Each pole of a 5 kV contactor is opened and closed by a rod from above. Between that rod and the live contact stem sits an insulator. Heights are in mm from its lower face.

- Below, an M10 steel stud joins it to the stem. Above, an M10 steel rod leads to the drive, on the same axis. Each has a hexagon head, 16 across flats and 7 thick, to be held 9 inside the insulator.
- A coil spring, 20.2 inside and 25.8 outside, stands on top. It needs 24 of length under a seat at height 71, and must stay centred.
- Open, the rod pulls up with 135 N for the stem and 120 N for the spring: 255 N. Closed, the spring presses with 170 N.
- Cell walls stand 50 or more from the axis.
- 60 kV impulse from the stem to earth; dust may settle. The drive's crossbar, from which the rod hangs, is an insulating moulding too, and keeps rod and spring 60 or more from earthed metal.
- 200,000 operations; 1,200 pieces a year.

Stud and rod must be joined firmly without touching, so epoxy is cast round both heads. Casting under vacuum keeps out bubbles, in which small discharges would eat the resin.

The spring's seat at 71 mm, less its 24, sets the body's height at 47 mm. Inside, the two heads stay 47 − 2 × 16 = 15 mm apart in solid resin.

Outside, dust makes the surface the weaker way. Two sheds, 60 mm in diameter on a 34 mm body, stretch the path along the side from 47 to about 87 mm. They taper toward their rims and have rounded roots, which helps them leave the mould and avoids cracks. Through air, the way from the stud's collar round both rims to the spring is only about 69 mm, where 60 kV wants about 90. The crossbar's 60 mm make up for that; under an earthed rod, this insulator would be too short.

Resin closes over the shoulder of each hexagon. The rod's 255 N bears there on 222 − 79 = 143 mm², only 1.8 MPa. The flats stop the heads from turning.

A spigot on top, 19.5 mm in diameter and 5 high, centres the spring.

CAD program (CadQuery, mm):

```python
"""Drive insulator. The spigot on its top centres the overtravel spring."""

import math
import cadquery as cq

INSULATOR_D, INSULATOR_H, INSULATOR_SPIGOT, SHED_D, SHED_Z = 34, 47, (19.5, 5), 60, (14, 31)
STUD_HEAD = (16, 16)
STUD_NECK = 9
DRIVE_ROD_L = 59
DRIVE_ROD_TIP = (6, 7)
STUD_COLLAR = 8
STUD_L = 32


def turned(corners):
    """Revolves a sketch in radius, z about z."""
    return cq.Workplane("XZ").polyline(corners).close().revolve(360, (0, 0), (0, 1))


def hexagon_chamfer(flats, z, way):
    """Radius and z at both ends of the chamfer that takes the corners off a hexagon's face; the hexagon lies that way from it."""
    corner = flats / 2 / math.cos(math.radians(30))
    return [(flats / 2 - 0.1, z), (corner + 0.1, z + way * (corner - flats / 2) * 0.8)]


def hexagon(flats, z):
    """A hexagon about z with its corners chamfered at both ends."""
    envelope = turned([(0, z[0]), *hexagon_chamfer(flats, z[0], 1), *hexagon_chamfer(flats, z[1], -1)[::-1], (0, z[1])])
    return (
        cq.Workplane("XY", origin=(0, 0, z[0]))
        .polygon(6, flats / math.cos(math.radians(30)))
        .extrude(z[1] - z[0])
        .intersect(envelope)
    )


def make_stem_stud():
    """Drawn upside down: its head and neck are cast into the insulator below z = 0; the collar takes the spanner and clamps a flexible conductor on the stem."""
    neck_groove = cq.Workplane("XY").circle(STUD_HEAD[0]).circle(5).extrude(-STUD_NECK)
    return (
        turned([(0, 0), (5, 0), (5, STUD_L - 1), (4, STUD_L), (0, STUD_L)])
        .union(hexagon(STUD_HEAD[0], (-STUD_HEAD[1], STUD_COLLAR)))
        .cut(neck_groove)
    )


def make_drive_rod():
    """An M10 rod whose hexagon head is cast into the insulator below z = 0; it is held by the flats on its tip while a box spanner sets its nut."""
    flats, tip = DRIVE_ROD_TIP[0], DRIVE_ROD_L + DRIVE_ROD_TIP[1]
    beside_flats = (
        cq.Workplane("XY", origin=(0, 0, DRIVE_ROD_L))
        .pushPoints([(-0.75 * flats, 0), (0.75 * flats, 0)])
        .rect(flats / 2, 2 * flats)
        .extrude(DRIVE_ROD_TIP[1])
    )
    return (
        turned([(0, -STUD_NECK), (5, -STUD_NECK), (5, DRIVE_ROD_L - 1), (4, DRIVE_ROD_L), (4, tip), (0, tip)])
        .union(hexagon(STUD_HEAD[0], (-STUD_HEAD[1], -STUD_NECK)))
        .cut(beside_flats)
    )


def rims(radius, heights):
    """Picks the circular edges of this radius at these heights."""
    return lambda e: (
        e.geomType() == "CIRCLE"
        and abs(e.radius() - radius) < 1e-3
        and any(abs(e.Center().z - z) < 1e-3 for z in heights)
    )


core, spigot, top = INSULATOR_D / 2, INSULATOR_SPIGOT[0] / 2, INSULATOR_H + INSULATOR_SPIGOT[1]
sheds = [corner for z in SHED_Z for corner in ((core, z - 4), (SHED_D / 2, z - 2), (SHED_D / 2, z + 2), (core, z + 4))]
shed_roots = [z + s * 4 for z in SHED_Z for s in (-1, 1)]
shed_rims = [z + s * 2 for z in SHED_Z for s in (-1, 1)]

insulator = (
    turned([(0, 0), (core, 0), *sheds, (core, INSULATOR_H), (spigot, INSULATOR_H), (spigot, top), (0, top)])
    .edges().filter(rims(SHED_D / 2, shed_rims)).fillet(1.5)
    .edges().filter(rims(core, shed_roots)).fillet(2)
    .edges().filter(rims(core, (0, INSULATOR_H))).fillet(1)
    .edges().filter(rims(spigot, (top,))).fillet(1.5)
    .cut(make_stem_stud().rotate((0, 0, 0), (1, 0, 0), 180))
    .cut(make_drive_rod().translate((0, 0, INSULATOR_H)))
)

result = insulator
```
